A 48 kg inverter hangs from hooks near its top. Its lower end must be held off the wall, and fixed so that nobody lifts the unit off its hooks without tools. Two of these do it, one near each lower corner.

- The unit's back panel is 22 from the wall and starts level with its underside.
- Threads in the panel: two M5, 22 apart, 30 above the underside.
- Wall anchor: one M8, 15 below the underside, with ±5 sideways for drilling errors. It is tightened from below with a spanner.
- Loads on each: 45 N toward the wall, and an upward tug of 200 N.
- Outdoors, under an eave.
- 40,000 a year.

A Z-shaped bracket bridges the 22 mm gap: one leg on the wall below the unit, one behind its panel, and a step between them. The step sits just above the underside, so the wall leg drops into the open where a spanner reaches it.

It is blanked from 3 mm DC01 and folded twice, then tumbled and powder coated against the weather. The 45 N simply runs through the step. The tug acts across 19 mm between the legs' middles, which makes 3,800 N mm. Even if the section at the anchor slot, with 22 of the 44 width left, took all of it, the stress would be 115 MPa, still below yield.

The slot is 22 × 9 and gives an M8 anchor 7 of play to each side. Rounded outer corners spare the installer's hands.

CAD program (build123d, mm):

```python
"""Foot. Z bracket that holds the lower end off the wall and is screwed to it; the wall is z = 0."""

from build123d import *

CLEAR = {3: 3.4, 4: 4.5, 5: 5.5, 6: 6.6, 8: 9, 10: 11}  # ISO 273 medium


def grid(xs, ys):
    return [(x, y) for y in ys for x in xs]


def row(middle, pitch, count):
    return [middle + pitch * (k - (count - 1) / 2) for k in range(count)]


SHROUD_DEPTH = 96
WALL = -118
HANGER_T = 3
ANCHOR_SLOT = (22, 9)  # for M8 wall anchors
FOOT_W = 44
FOOT_DROP = 30
FOOT_SLOT_Y = -15
FOOT_STEP, FOOT_TOP, FOOT_SCREWS = 3.5, 42, grid(row(0, 22, 2), [30])
DOWN = (Align.CENTER, Align.CENTER, Align.MAX)


def drill(points, d, top, depth):
    with Locations(*[(x, y, top) for x, y in points]):
        Cylinder(d / 2, depth, align=DOWN, mode=Mode.SUBTRACT)


def folded(line, t):
    """Section of a sheet t thick with square bends of inside radius t, from the corners of its middle line."""
    line = [Vector(p) for p in line]
    ways = [(b - a).normalized() for a, b in zip(line, line[1:])]
    lefts = [Vector(-w.Y, w.X) * t / 2 for w in ways]
    shifts = [lefts[0], *(a + b for a, b in zip(lefts, lefts[1:])), lefts[-1]]
    with BuildSketch() as section:
        Polygon(*[p - s for p, s in zip(line, shifts)], *[p + s for p, s in zip(line, shifts)][::-1], align=None)
        for corner, shift, a, b in zip(line[1:], shifts[1:], ways, ways[1:]):
            inward = shift * a.cross(b).Z
            fillet(section.vertices().sort_by_distance(corner + inward)[0], t)
            fillet(section.vertices().sort_by_distance(corner - inward)[0], 2 * t)
    return section.sketch


m, gap = HANGER_T / 2, -SHROUD_DEPTH - WALL
with BuildPart() as foot:
    extrude(Plane.YZ * folded([(-FOOT_DROP, m), (FOOT_STEP, m), (FOOT_STEP, gap - m), (FOOT_TOP, gap - m)], HANGER_T), amount=FOOT_W / 2, both=True)
    ends = foot.edges().filter_by(Axis.Z).group_by(Axis.Y)
    fillet(ends[0] + ends[-1], 5)
    with BuildSketch():
        with Locations((0, FOOT_SLOT_Y)):
            SlotOverall(*ANCHOR_SLOT)
    extrude(amount=HANGER_T, mode=Mode.SUBTRACT)
    drill(FOOT_SCREWS, CLEAR[5], gap, HANGER_T)

result = foot.part
```
